This part holds a horizontal round bar above a base plate and locks it at any angle. Datum is the bar's axis.

The bar measures 29.94 mm where it passes through, and 30 mm of its length is reserved for you. It must turn freely when released. Locked with a hexagon key, it must resist 14 Nm. The base's top face lies 240 mm below the axis. It offers two countersunk M6 screws, 25 mm apart square to the bar, that reach 10 mm into your part.

The worst load is 45 N of wind, from any side, acting 288 mm above the axis. The part lives outdoors, 200 are needed a year, and it should weigh no more than 400 g.

A split clamp needs no loose piece but its screw. I bore 30 mm, 0.06 mm over the bar, and cut a 4 mm slit from the bore down into a window. An M5 screw 20 mm below the axis is free in the near cheek and threads 13.5 mm into the far one. At 4 Nm it pulls about 4 kN, and 2 × 0.15 × 4000 N × 15 mm gives 18 Nm against the 14 asked.

The body is 40 × 30 mm 6061-T6 flat bar, milled and anodised. Solid, it would weigh about 770 g. Two round-ended windows, 30 × 94 mm, bring it to about 340 g and leave 5 mm legs. With wind along the bar, the moment near the lower window's end is 45 × 0.494 = 22 Nm, and the two legs see 22,200 / 1500 = 15 MPa.

Below the windows a solid foot holds the two M6 threads, 12.5 mm deep.

CAD program (CadQuery, mm):

```python
"""Column. The origin is on the bore, and the foot lies toward -X."""

import cadquery as cq

M5, M6 = 5, 6
PITCH = {M5: 0.8, M6: 1}
CLEAR = {M5: 5.5, M6: 6.6}
TAP_RUNOUT = 3.5  # the tap drill goes so much deeper than the thread
FOOT_SCREW_PITCH = 25
FOOT_THREAD = 12.5
COLUMN_W, COLUMN_T, COLUMN_H = 40, 30, 240  # height from the foot to the bore
BORE, BORE_CHAMFER = 30, 0.5
WINDOW_W, WINDOW_L, WINDOW_DROPS = 30, 94, (71.5, 173.5)
SLIT_W = 4
CLAMP_DROP, CLAMP_SEAT_D = 20, 9.5
CLAMP_SEAT_DEPTH = 5.5


def tapped_hole(body, places, d, depth):
    """A blind thread at each of the places, with its tap drill beyond."""
    thread = places.circle(d / 2).extrude(-depth)
    drill = places.circle((d - PITCH[d]) / 2).extrude(-(depth + TAP_RUNOUT))
    return body.cut(thread).cut(drill)


def column_outline():
    return (
        cq.Workplane("XY")
        .moveTo(0, -COLUMN_W / 2)
        .threePointArc((COLUMN_W / 2, 0), (0, COLUMN_W / 2))
        .lineTo(-COLUMN_H, COLUMN_W / 2)
        .lineTo(-COLUMN_H, -COLUMN_W / 2)
        .close()
    )


column = (
    column_outline()
    .pushPoints([(-drop, 0) for drop in WINDOW_DROPS])
    .slot2D(WINDOW_L, WINDOW_W)
    .pushPoints([(0, 0)])
    .circle(BORE / 2)
    .extrude(COLUMN_T)
    .edges(cq.selectors.BoxSelector((-1, -1, -1), (1, 1, COLUMN_T + 1)))
    .chamfer(BORE_CHAMFER)
)
slit = (
    cq.Workplane("XY")
    .box(WINDOW_DROPS[0], SLIT_W, COLUMN_T, centered=(False, True, False))
    .translate((-WINDOW_DROPS[0], 0, 0))
)
column = column.cut(slit)

# The clamp screw is free in the near cheek and threads into the far one
clamp = cq.Workplane("XZ", origin=(-CLAMP_DROP, -COLUMN_W / 2, COLUMN_T / 2))
column = (
    column.copyWorkplane(clamp)
    .pushPoints([(0, 0)])
    .cboreHole(CLEAR[M5], CLAMP_SEAT_D, CLAMP_SEAT_DEPTH, COLUMN_W / 2)
    .copyWorkplane(clamp)
    .pushPoints([(0, 0)])
    .hole(M5)
)

foot_screws = cq.Workplane("ZY", origin=(-COLUMN_H, 0, COLUMN_T / 2)).pushPoints(
    [(0, side * FOOT_SCREW_PITCH / 2) for side in (-1, 1)]
)
column = tapped_hole(column, foot_screws, M6, FOOT_THREAD)

result = column
```
